- Closes the underside of a robot arm's cast foot against dust and splashes, and comes off for access to the supply socket.
- The foot has a round recess, Ø136 and 4 mm deep, measured up from the bench face.
- In the recess floor are eight M3 threads, 7 mm deep, evenly spaced on Ø128, the first at 22.5°.
- Inside them runs a groove from Ø117.5 to Ø122.5, 1.6 mm deep, with an O-ring of 2 mm cord.
- The foot stands on a flat steel plate, so neither cover nor screws may reach the bench face.
- No load except the seal's push.
- 300 a year.

The recess depth settles the thickness. An M3 button head is 1.65 mm high, so a 2 mm sheet and its screws take 3.65 mm and stay 0.35 mm clear of the bench. A 2.5 mm sheet would stand 0.15 mm proud and make the foot rock.

The cover is a plain Ø135 disc, laser cut from 5052-H32, with 0.5 mm of room all round. The groove is in the foot, so the sheet's flat face can seal as delivered and needs no milling. The cord is squeezed by 0.4 mm. The screws are 49 mm apart and sit just outside the seal. Their holes are 3.4 mm, and an M3 × 8 gets 6 mm of thread. The cut edges are tumbled.

The part in CadQuery (millimetres):

```python
"""Base cover. z = 0 is its outer face, which lies 2 mm above the bench face."""

import cadquery as cq

CLEARANCE = {2.5: 2.9, 3: 3.4, 4: 4.5}
COVER_D = 135
COVER_T = 2
COVER_PCD = 128
COVER_SCREWS = 8

result = (
    cq.Workplane("XY")
    .circle(COVER_D / 2)
    .polarArray(COVER_PCD / 2, 180 / COVER_SCREWS, 360, COVER_SCREWS)
    .circle(CLEARANCE[3] / 2)
    .extrude(COVER_T)
)
```
